At the upper end of a table clamp's screw sits a disc that spreads the force under the table top. Datum: the screw's 6 mm shoulder, which pushes the disc upward.

- Screw tip: a 3.5 mm spigot, 2.4 mm long from the shoulder, then a peened head 5.2 mm across and 1 mm high. The disc is held between shoulder and head, and must turn and tilt loosely.
- A snap-on plastic cover with a flat floor goes over the table side. The peened head must not touch that floor.
- The clamp's frame is 22 mm from the screw's axis, and disc and cover must clear it.
- Force: up to 1,500 N.
- Damp air under a kitchen table.
- 100,000 a year, at the price of a washer.

This is press work: S355 sheet, 2 mm thick, pierced, blanked, dished, trimmed to 30 mm and zinc plated. With a cover round it, 30 mm still leaves room to the frame.

The 3.8 mm hole has 0.3 mm of play on the spigot, and the sheet has 0.4 mm between shoulder and head, so the disc stops on the table while the screw turns on. The middle stays flat to a radius of about 4 mm, which gives the shoulder a square seat.

From there a cone lifts the rim by 4 mm. The peened head stands 1.4 mm above the sheet, so it stays 2.6 mm below the rim's face, clear of the cover's floor. The cone also stiffens the disc. The flat rim outside it, about 2.5 mm wide, carries the cover and gives its bead an edge to catch.

CAD program (FreeCAD, mm):

```python
"""Pressure disc."""

import FreeCAD as App
import Part
from FreeCAD import Vector
from math import atan2, sin, tan

DISC_D, DISC_T, DISC_RISE, DISC_CONE_R, DISC_HOLE = 30, 2, 4, (5, 12), 3.8


def outline(*corners):
    """A polygon through corners (u, v), or (u, v, radius) where they are rounded."""
    points = [Vector(corner[0], 0, corner[1]) for corner in corners]
    ends, arcs = [], []
    for i, corner in enumerate(corners):
        point = points[i]
        if len(corner) == 2:
            ends.append((point, point))
            arcs.append(None)
            continue
        radius = corner[2]
        before = (points[i - 1] - point).normalize()
        after = (points[(i + 1) % len(points)] - point).normalize()
        half = before.getAngle(after) / 2
        start = point + before * (radius / tan(half))
        end = point + after * (radius / tan(half))
        middle = point + (before + after).normalize() * (radius / sin(half) - radius)
        ends.append((start, end))
        arcs.append(Part.Arc(start, middle, end).toShape())

    edges = []
    for i, arc in enumerate(arcs):
        edges.append(Part.LineSegment(ends[i - 1][1], ends[i][0]).toShape())
        if arc:
            edges.append(arc)
    return Part.Face(Part.Wire(edges))


def disc_section(inner=DISC_HOLE / 2, outer=DISC_D / 2):
    """Corners of the dish's back and of its face, each from the middle outward."""
    (start, end), t = DISC_CONE_R, DISC_T
    shift = t * tan(atan2(DISC_RISE, end - start) / 2)
    return ([(inner, 0), (start, 0, 2 * t), (end, DISC_RISE, t), (outer, DISC_RISE)],
            [(inner, t), (start - shift, t, t), (end - shift, DISC_RISE + t, 2 * t), (outer, DISC_RISE + t)])


back, face = disc_section()
disc = outline(*back, *face[::-1]).revolve(Vector(0, 0, 0), Vector(0, 0, 1), 360)

result = disc
Part.show(result)
```
